A 44-tooth belt wheel needs a rim on each side to keep its belt from walking off. The teeth are cut right through, so the rims are separate pieces. Each wheel takes two alike, which makes 40 a year.

From the wheel's axis:
- a seat of 36.08 mm diameter on each side, 1.3 mm long on the shorter side, ending at the toothed body of 41.3 mm diameter;
- the back of the belt runs at 21.9 mm radius;
- a fixed housing stands 23.9 mm away, and the wheel moves up to 1.5 mm toward it when the belt is slackened.

The belt only brushes the rim, at up to 515 rpm in both directions. One rim goes on after the belt has been laid on the wheel. There is no room for screws.

The outside has to lie between the belt's back at 21.9 mm and the housing, which leaves 23.9 − 1.5 = 22.4 mm. I take 22.3 mm, so the rim stands 0.4 mm above the belt.

The ring is 1 mm thick, which fits the 1.3 mm seat. Its bore of 36 mm is 0.08 mm smaller than the seat, so it is pressed on and needs no screws. That stretch costs at most 0.08 / 36 × 71,700 = 159 MPa, well below the yield of 7075-T6.

One face has 0.3 mm chamfers on both edges. It goes on first: the inner chamfer leads the ring onto its seat, and the outer one turns a smooth edge to the belt. Forty plain rings a year come straight off the lathe, and anodising gives the belt a harder face to rub on.

CAD program (CadQuery, mm):

```python
"""Wheel flange."""

from math import pi
import cadquery as cq

BELT_1 = dict(pitch=3, cord=0.38, back=1.27, tooth=(0.85, 1.14), groove=(0.93, 1.25), blend=0.25, face=16.25, w=8)  # 3MGT, 73 teeth
Z_WHEEL = 44
FLANGE_T = 1
FLANGE_1 = 1.7
FLANGE_SEAT = 36
LEAD = 0.3  # lead-in chamfers


def tip_radius(teeth, belt):
    return round(teeth * belt["pitch"] / (2 * pi) - belt["cord"], 2)


r = round(tip_radius(Z_WHEEL, BELT_1) + FLANGE_1, 1)

result = (
    cq.Workplane("XY")
    .circle(r)
    .circle(FLANGE_SEAT / 2)
    .extrude(FLANGE_T)
    .faces(">Z")
    .edges()
    .chamfer(LEAD)
)
```
